- Axle for a small feed wheel in a surgical clip. One design serves the driven wheel and the free one, so 3,000 are needed a year.
- Datum: the pin's front end; x rearward.
- Hub: nylon, 1.5 mm bore, from x = 1.5 to 5.7. It must turn with the pin at up to 10 N mm and be fitted by pushing the pin in from the front. Only a thin plastic wall backs the hub meanwhile.
- Bearings: plain plastic bores, 1.85 mm ahead of the hub and 1.55 mm behind it, to x = 7.6. Radial load 1.3 N.
- Drive cable: stainless, 0.6 mm, comes in from the rear and is welded to the driven pin at its front end.
- Wet; single use.

The two bearing sizes suggest a stepped pin that goes in from the front. The front journal is 1.78 mm across and 1.5 mm long; the rear is 1.48 mm. Both keep 0.07 mm of play and are ground, as they run in plain plastic.

The step between them is the stop: the shoulder meets the hub's face at x = 1.5. Just behind it a knurl 1.5 mm long and 1.55 mm across exceeds the bore by 0.05 mm and bites into it. It is kept short because the wall behind the hub has to take the pressing force.

A 0.65 mm bore runs right through, so the cable reaches the front end, where a weld can be made and seen on the bench. Stainless 304 capillary tube brings that bore with it and welds to the cable. The thinnest wall is 0.4 mm.

CAD program (OpenSCAD, mm):

```openscad
// Wheel pin. Hollow and stepped: its knurl bites into the hub, and its shoulder stops there. The drive wheel's pin has the torque cable
// laser-welded into its front end beforehand, on the bench. Drawn along Z, with the front end at z = 0: z here is the brief's x.

$fn = 96;

CABLE_BORE = 0.65;
HUB_LENGTH = 4.2;
HUB_BORE = 1.5;
AXLE_X = -3.6;
AXLE_LENGTH = 7.6;
AXLE_BORE = 1.55;
JOURNAL_BORE = 1.85;
AXLE_PLAY = 0.07;
KNURL_LENGTH = 1.5;
AXLE_D = AXLE_BORE - AXLE_PLAY;
JOURNAL_D = JOURNAL_BORE - AXLE_PLAY;
JOURNAL_LENGTH = -HUB_LENGTH / 2 - AXLE_X;
KNURL_D = HUB_BORE + 0.05;

// A solid of revolution about Z from points (radius, z).
module turned(outline) {
    rotate_extrude()
        polygon(outline);
}

r = AXLE_D / 2;
journal = JOURNAL_D / 2;
knurl = KNURL_D / 2;
end = JOURNAL_LENGTH + KNURL_LENGTH;

turned([
    [CABLE_BORE / 2, 0],
    [journal - 0.1, 0],
    [journal, 0.1],
    [journal, JOURNAL_LENGTH],
    [knurl, JOURNAL_LENGTH],
    [knurl, end],
    [r, end + 0.1],
    [r, AXLE_LENGTH - 0.2],
    [r - 0.1, AXLE_LENGTH],
    [CABLE_BORE / 2, AXLE_LENGTH]
]);
```
